Each end of a robot's lower arm has a large round opening through which the reducer's screws are tightened. It has to be closed in service.

- Face round the opening: flat, 260 mm inside and 318 mm outside
- Eight M10 threads on a 290 mm circle, the first 22.5° from the arm's centre line
- A grease nipple stands on the opening's axis, about 165 mm behind the face; a grease gun must reach it without the cover coming off
- A stock rubber blind plug for a 50 mm hole is available
- No load beyond a hand leaning on it; people touch its rim
- Clean cell, wiped down
- 600 a year

A flat disc does the whole job, so it is laser-cut from 3 mm DC01 sheet and needs no tool. At 316 mm across it stays 1 mm inside the edge of the face. The 11 mm screw holes keep 7.5 mm of metal outside them.

The greasing point decides the middle. A 50 mm hole lets the gun through, and the rubber plug closes it between services. Otherwise eight screws would come out each time.

A laser leaves a sharp edge, and the rim is where hands go. The disc is therefore screwed down on the mill and its outer edge gets a 1 mm chamfer. Powder coating then gives a surface that wipes clean.

CAD program (build123d, mm):

```python
"""Arm cover."""

import math
from collections import namedtuple
from build123d import *

EDGE_BREAK = 1  # the chamfer on cut edges of plates and castings that a hand meets
CLEAR = {3: 3.4, 4: 4.5, 5: 5.5, 6: 6.6, 8: 9, 10: 11, 12: 13.5, 16: 17.5, 20: 22}
WAYS = {"+X": (1, 0, 0), "-X": (-1, 0, 0), "+Y": (0, 1, 0), "-Y": (0, -1, 0), "+Z": (0, 0, 1), "-Z": (0, 0, -1)}


def side(way, x=0, y=0, z=0):
    """The plane of a face that looks that way."""
    return Plane((x, y, z), x_dir=(0, 1, 0) if "X" in way else (1, 0, 0), z_dir=WAYS[way])


def polar(radius, angle):
    return radius * math.cos(math.radians(angle)), radius * math.sin(math.radians(angle))


def ring(count, circle, start=0):
    return [polar(circle / 2, start + 360 * k / count) for k in range(count)]


def corner_arcs(corners):
    """For each corner (x, y, radius) of a polygon: where its rounding starts, peaks and ends."""
    arcs = []
    for k, corner in enumerate(corners):
        here, r = Vector(corner[:2]), corner[2] if len(corner) > 2 else 0
        a, b = ((Vector(corners[i % len(corners)][:2]) - here).normalized() for i in (k - 1, k + 1))
        half = math.radians(a.get_angle(b)) / 2
        arcs.append((here + a * (r / math.tan(half)), here + (a + b).normalized() * (r / math.sin(half) - r), here + b * (r / math.tan(half))) if r else (here,) * 3)
    return arcs


def outline(corners):
    """A polygon with rounded corners."""
    arcs, edges = corner_arcs(corners), []
    for (start, peak, end), following in zip(arcs, arcs[1:] + arcs[:1]):
        if (end - start).length > 1e-6:
            edges.append(Edge.make_three_point_arc(start, peak, end))
        if (following[0] - end).length > 1e-6:
            edges.append(Edge.make_line(end, following[0]))
    face = Face(Wire(edges))
    return face if face.normal_at().Z > 0 else outline(corners[::-1])


def spun(plane, corners):
    """A half section (r, z, rounding) revolved about the plane's normal."""
    return plane * Solid.revolve(Plane.XZ * outline(corners), 360, Axis.Z)


def cut(*tools):
    add(list(tools), mode=Mode.SUBTRACT)


class Rim(namedtuple("Rim", "at d")):
    """The broken outer edge of a round plate."""

    def solids(self):
        r = self.d / 2
        return [spun(self.at, [(r - 2 * EDGE_BREAK, EDGE_BREAK), (r + EDGE_BREAK, -2 * EDGE_BREAK), (r + EDGE_BREAK, EDGE_BREAK)])]


def machine(features):
    if features:
        cut(*[tool for feature in features for tool in feature.solids()])


PANEL_T = 3
COVER_D, COVER_SCREWS = 316, ring(8, 290, 22.5)
PLUG_D = 50
COVER_HOLES = [((0, 0), PLUG_D), *[(at, CLEAR[10]) for at in COVER_SCREWS]]  # the grease gun passes the middle one
COVER_CUTS = [Rim(side("+Z", z=PANEL_T), COVER_D)]
shape = Face(Wire.make_circle(COVER_D / 2))
thickness = PANEL_T
holes = COVER_HOLES
features = COVER_CUTS

with BuildPart() as part:
    with BuildSketch():
        add(shape)
        for at, d in holes:
            with Locations(at):
                Circle(d / 2, mode=Mode.SUBTRACT)
    extrude(amount=thickness)
    machine(features)

result = part.part
```
